If the control fails, a robot's turret must be stopped mechanically just past the end of its range. A dog hung under the turret runs against this post on the base.

Take the base's machined seat as zero height and the post's axis as centre. The seat is Ø134 and has four M16 threads on a 100 circle. The dog sweeps by between 132 and 156 above it, and the stop angle is worked out for a round of 36 mm there. The turret's underside passes at 160. A gearbox flange on the same seat comes within 70 of the post's axis.

With the base motor at its peak of 12,250 N m, the dog presses with 53 kN, from either side. Indoors, with chips about. We build 400 robots a year, with one post each.

A sideways force at the top makes this a cantilever, so it is thick at the foot and thin at the head. It is turned from quenched and tempered 42CrMo4 bar in one piece with its flange.

The head is Ø36 from 126 to 154 mm, with a 2 mm chamfer. It meets the dog over 20 of its 24 mm and stays 6 under the turret. Below, it widens to Ø66 just above the flange. The highest stress isn't at the foot but about 90 mm up, where the post is Ø47: 53 kN × 52 mm over 10,000 mm³ is about 280 MPa. Normalised C45 bar this thick yields at 275 MPa, so the motor's push alone would leave it no reserve, and a dog that arrives at speed would bend it. Hence the 42CrMo4, which yields at 550 MPa or more in bar this thick, about twice the stress from that push. The bar is bought quenched and tempered, and needs no hardening after turning. A hard hit may still bend the post. A stop at full speed still has to be tested.

The flange is Ø130 × 22, which leaves 5 mm to the gearbox. It has four holes for M16 on the 100 circle.

The model, in build123d:

```python
"""Stop post."""

import math
from typing import NamedTuple
from build123d import *

UP = Location()
PITCH = {3: 0.5, 4: 0.7, 5: 0.8, 6: 1, 8: 1.25, 10: 1.5, 12: 1.75, 16: 2, 20: 2.5}
CLEAR = {3: 3.4, 4: 4.5, 5: 5.5, 6: 6.6, 8: 9, 10: 11, 12: 13.5, 16: 17.5, 20: 24}
BELOW = (Align.CENTER, Align.CENTER, Align.MAX)


class Holes(NamedTuple):
    """Like holes; z of each place points out of the metal. Kinds: drill, spot (flat floor), ream, tap (blind), tap through."""
    at: list
    d: float
    depth: float
    kind: str = "drill"
    pitch: float = 0


def on(side, z):
    return side * Pos(0, 0, z)


def spin(angle):
    return Rot(0, 0, angle)


def ring(face, circle, count, start=0.0, step=None):
    return [face * spin(start + k * (step or 360 / count)) * Pos(circle / 2, 0, 0) for k in range(count)]


def moved(places, frame=UP, z=0.0):
    return [frame * on(at, z) for at in places]


STOP_BOLTS = ring(UP, 100, 4, 45)
STOP_FLANGE = 22
# Quenched and tempered 42CrMo4: normalised C45 would yield under the motor's peak push
STOP_POST = [(0, 0), (65, 0, 1), (65, STOP_FLANGE, 1), (36, STOP_FLANGE), (33, STOP_FLANGE + 3), (18, 126), (18, 154, 2), (0, 154)]
STOP_POST_HOLES = [Holes(moved(STOP_BOLTS, z=STOP_FLANGE), CLEAR[16], STOP_FLANGE)]


def outline(points, plane=Plane.XY):
    """A closed sketch; a third number rounds that corner."""
    with BuildSketch(plane) as sketch:
        with BuildLine():
            Polyline(*[p[:2] for p in points], close=True)
        make_face()
        for u, v, radius in (p for p in points if len(p) > 2):
            fillet(sketch.vertices().sort_by_distance((u, v, 0))[0], radius)
    return sketch.sketch


def chamfered(profile):
    """The corners of a turned profile, with its chamfers worked in."""
    corners = []
    for before, here, after in zip(profile[-1:] + profile, profile, profile[1:] + profile[:1]):
        for other in (before, after) if len(here) > 2 else (None,):
            share = here[2] / math.dist(here[:2], other[:2]) if other else 0
            corners.append(tuple(here[k] + share * ((other or here)[k] - here[k]) for k in (0, 1)))
    return corners


def revolved(profile, at=UP, mode=Mode.ADD):
    plane = Plane(at)
    revolve(outline(profile, Plane(plane.origin, plane.x_dir, -plane.y_dir)), Axis(plane.origin, plane.z_dir), mode=mode)


def turned(profile):
    revolved(chamfered(profile))


def drilled(table):
    for at, d, depth, kind, pitch in table:
        with Locations(*at):
            Cylinder(d / 2, depth, align=BELOW, mode=Mode.SUBTRACT)
            if kind == "tap":
                Cylinder((d - PITCH[d]) / 2, depth + 2.5 * PITCH[d], align=BELOW, mode=Mode.SUBTRACT)


profile = STOP_POST
holes = STOP_POST_HOLES

with BuildPart() as part:
    turned(profile)
    drilled(holes)

result = part.part
```
